Three pinion shafts enter a robot's wrist through a 45 mm wall, and each needs a bearing housing that goes in from behind as one unit with its pinion, which is 70 mm over the tips. That makes 450 a year.

Zero is the wall's rear face, positive toward the pinion. The wall has a 90 mm bore and four M6 threads on 104 mm. The shaft runs in a roller bearing, 40 × 80 × 18 mm, that ends flush with the wall's front, and in a ball bearing, 40 × 68 × 15 mm, with its centre 141.5 mm behind the roller's. The ball bearing must hold the shaft lengthwise. Between them the shaft is 45 mm thick. Grease fills the front side; behind is dry, and a 45 × 62 × 8 mm shaft seal is to be used.

The worst tooth force is 2.5 kN, 101 mm ahead of the roller bearing's centre.

The pinion overhangs, so the bearings see more than the tooth force: 2.5 × (141.5 + 101) / 141.5 = 4.3 kN at the front and 1.8 kN at the rear. Both seats belong in one rigid tube, turned from C45 and bored from both ends.

The tube is 170 mm long. Its front spigot is 89.96 mm for the wall's bore, which the pinion passes with 10 mm to spare each side. A 116 × 10 mm flange takes the four M6 screws. Behind it the outside drops to 82 mm, which leaves 7 mm round the ball bearing.

The ball bearing sits between a shoulder and a circlip and so fixes the shaft. The roller bearing's outer ring is kept by a second circlip, and its rollers let the shaft grow. The seal sits just behind the roller bearing, so that bearing runs in the gears' grease and the rest stays dry. The flange's front face takes flange sealant, because grease can creep past the spigot too.

CAD program (FreeCAD, mm):

```python
"""Pinion housing: z runs from the tube's rear end toward the pinion, and the wall's rear face lies at z = 119."""

import math
import FreeCAD as App
import Part
from FreeCAD import Vector

LEAD_IN = 1
PLAY = 0.04
CLEARANCE = {3: 3.4, 4: 4.5, 6: 6.6, 8: 9, 10: 11, 12: 13.5, 16: 17.5, 20: 22, 30: 33}  # ISO 273 medium


def polar(radius, angle):
    return radius * math.cos(math.radians(angle)), radius * math.sin(math.radians(angle))


def circle_of(diameter, count):
    """A bolt circle; it straddles the +x axis."""
    return [polar(diameter / 2, 180 / count + k * 360 / count) for k in range(count)]


def spun(profile):
    """A body of revolution about the z axis; profile: (radius, height) points."""
    points = [Vector(r, 0, z) for r, z in profile]
    face = Part.Face(Part.makePolygon(points + points[:1]))
    return face.revolve(Vector(0, 0, 0), Vector(0, 0, 1), 360)


def ring(outer, inner, z0, z1):
    return spun([(inner / 2, z0), (outer / 2, z0), (outer / 2, z1), (inner / 2, z1)])


def section_of(outside, inside, edge=LEAD_IN):
    """The half section of a turned piece, with its outer corners chamfered."""
    def side(steps):
        starts = [0, *(z for _, z in steps)]
        return [p for (d, z), z0 in zip(steps, starts) for p in ((d / 2, z0), (d / 2, z))]

    points = side(outside) + side(inside)[::-1]
    result = []
    for a, b, c in zip([points[-1], *points], points, [*points[1:], points[0]]):
        convex = (b[0] - a[0]) * (c[1] - b[1]) - (b[1] - a[1]) * (c[0] - b[0]) > 0
        size = min(edge, math.dist(a, b) / 2.5, math.dist(b, c) / 2.5)
        if convex and size >= 0.3:
            size = math.floor(size * 10) / 10
            result += [tuple(v + (w - v) * size / math.dist(b, end) for v, w in zip(b, end)) for end in (a, c)]
        else:
            result.append(b)
    return result


B6008 = (40, 68, 15)
NU208 = (40, 80, 18)
PINION_SEAL = (45, 62, 8)
SLIDING_SEAT = 0.03
WRIST_WALL, WRIST_BACK = -48, -95  # the wall's front, and its rear before 2 mm is milled off at the seats; both from a zero 48 mm ahead of the front
PINION_SEAT, PINION_BORE, PINION_FLANGE, PINION_SPOTS = WRIST_BACK + 2, 90, 116, circle_of(104, 4)  # for the three pinion housings

REAR_BEARING_AT, PINION_SEAL_AT, FRONT_BEARING_END, PINION_HOUSING_LENGTH = 6, 134, 164, 170
FRONT_BEARING_AT, PINION_FLANGE_AT = FRONT_BEARING_END - NU208[2], FRONT_BEARING_END - WRIST_WALL + PINION_SEAT
HOUSING_CLIP = ring(71, B6008[1] - 1, REAR_BEARING_AT - 2.65, REAR_BEARING_AT)
ROLLER_CLIP = ring(83.5, NU208[1] - 1, FRONT_BEARING_END, FRONT_BEARING_END + 2.65)  # DIN 472

# steps (diameter, z of its end), from z = 0
outside = [(82, PINION_FLANGE_AT - 10), (PINION_FLANGE, PINION_FLANGE_AT), (PINION_BORE - PLAY, PINION_HOUSING_LENGTH)]
inside = [(B6008[1] + SLIDING_SEAT, REAR_BEARING_AT + B6008[2]), (55, PINION_SEAL_AT), (PINION_SEAL[1], FRONT_BEARING_AT - 2),
          (72, FRONT_BEARING_AT), (NU208[1], PINION_HOUSING_LENGTH)]
PINION_HOUSING = spun(section_of(outside, inside))
PINION_HOUSING_HOLES = [Part.makeCylinder(CLEARANCE[6] / 2, 11, Vector(x, y, PINION_FLANGE_AT - 10)) for x, y in PINION_SPOTS]

result = PINION_HOUSING.cut([HOUSING_CLIP, ROLLER_CLIP, *PINION_HOUSING_HOLES])
Part.show(result)
```
